- Joins a small servomotor to a gearbox in line with it, at the moving end of a robot's wrist, where every gram costs acceleration.
- Datum: the gearbox's rear face. The gearbox is 62 mm across, with a pilot 47 across and 1.5 long. Eight M3 screws on a 55 circle (30, 70, 110, 150, 210, 250, 290 and 330°) go through gearbox and adapter into the wrist body.
- Wrist body: flat face with a bore 51 across and 1.8 deep.
- Motor: pilot 30 across and 2.5 long; four M3x8 screws on a 46 circle at 45°, through its 4 mm flange.
- The motor's 18 mm shaft must reach at least 8 mm past the datum into the gearbox.
- Gearbox grease must not get out between adapter and motor.
- The wrist body has no earth lead of its own: it is earthed from the motor's frame, through the adapter.
- Peak output torque 23 N m.
- 2,000 a year.

Shaft reach limits the thickness: motor face to datum may be 10 mm at most. I take 9.5, an 8 mm plate and a 1.5 mm spigot, which leaves 8.5 mm of shaft in the gearbox.

Within that, the motor's threads are 5 mm deep and stop short of the gearbox recess. The M3x8 screws engage 4 mm, enough in 6061-T6 for a motor this small. Aluminium brings the piece to about 47 g, against 136 in steel.

It is turned, so the seats for gearbox, motor and body can be kept concentric: a 47.04 recess, a 30.04 bore and a 50.96 spigot. The recess is 2 mm deep for the 1.5 mm pilot, so the flat faces meet first. Eight 3.4 mm holes let the long screws clamp the whole stack.

A groove round the motor bore takes an O-ring, 33 by 1.5, inside the motor's screws. The piece stays bare: anodising insulates, and could cut the wrist body off from earth.

The model, in CadQuery:

```python
"""Motor adapter 17."""

import math
import cadquery as cq

FIT = 0.04  # comes off the diameter of a spigot
LEAD_IN = 0.5
PITCH = 0.5
CLEAR = 3.4


def around(d, angles):
    """Points on a circle, at the given angles."""
    return [(d / 2 * math.cos(math.radians(a)), d / 2 * math.sin(math.radians(a))) for a in angles]


# motor
motor_flange = 4
motor_pilot = 30
motor_pcd = 46
motor_bolt = 3
MOTOR_HOLES, MOTOR_SCREW = (45, 135, 225, 315), 8

# gear
flange_d = 62
gear_pilot_d = 47
gear_pilot = 1.5
gear_bolts = around(55, (30, 70, 110, 150, 210, 250, 290, 330))

# adapter
plate = 8
spigot_d = 51
spigot_height = 1.5
ring_bore, ring_cord = 33, 1.5  # O-ring toward the motor

r = flange_d / 2
spigot = (spigot_d - FIT) / 2
recess = (gear_pilot_d + FIT) / 2
bore = (motor_pilot + FIT) / 2
back, end, floor = -plate, -plate - spigot_height, -gear_pilot - 0.5

profile = [
    (bore + LEAD_IN, end),
    (spigot - LEAD_IN, end),
    (spigot, end + LEAD_IN),
    (spigot, back),
    (r - LEAD_IN, back),
    (r, back + LEAD_IN),
    (r, -LEAD_IN),
    (r - LEAD_IN, 0),
    (recess + LEAD_IN, 0),
    (recess, -LEAD_IN),
    (recess, floor),
    (bore, floor),
    (bore, end + LEAD_IN),
]
body = cq.Workplane("XZ").polyline(profile).close().revolve(360, (0, 0), (0, 1))

# O-ring groove
body = (
    body.faces("<Z")
    .workplane(origin=(0, 0, end))
    .circle(ring_bore / 2 + 1.4 * ring_cord)
    .circle(ring_bore / 2)
    .cutBlind(-0.75 * ring_cord)
)

# tapped holes for the motor, with the core drilled deeper than the thread
thread = MOTOR_SCREW - motor_flange + 2 * PITCH
body = (
    body.faces("<Z")
    .workplane(origin=(0, 0, end))
    .pushPoints(around(motor_pcd, MOTOR_HOLES))
    .cboreHole(motor_bolt - PITCH, motor_bolt, thread, thread + 2 * PITCH)
)

# clearance holes for the gear's bolts
result = (
    body.faces(">Z")
    .workplane(origin=(0, 0, 0))
    .pushPoints(gear_bolts)
    .hole(CLEAR)
)
```
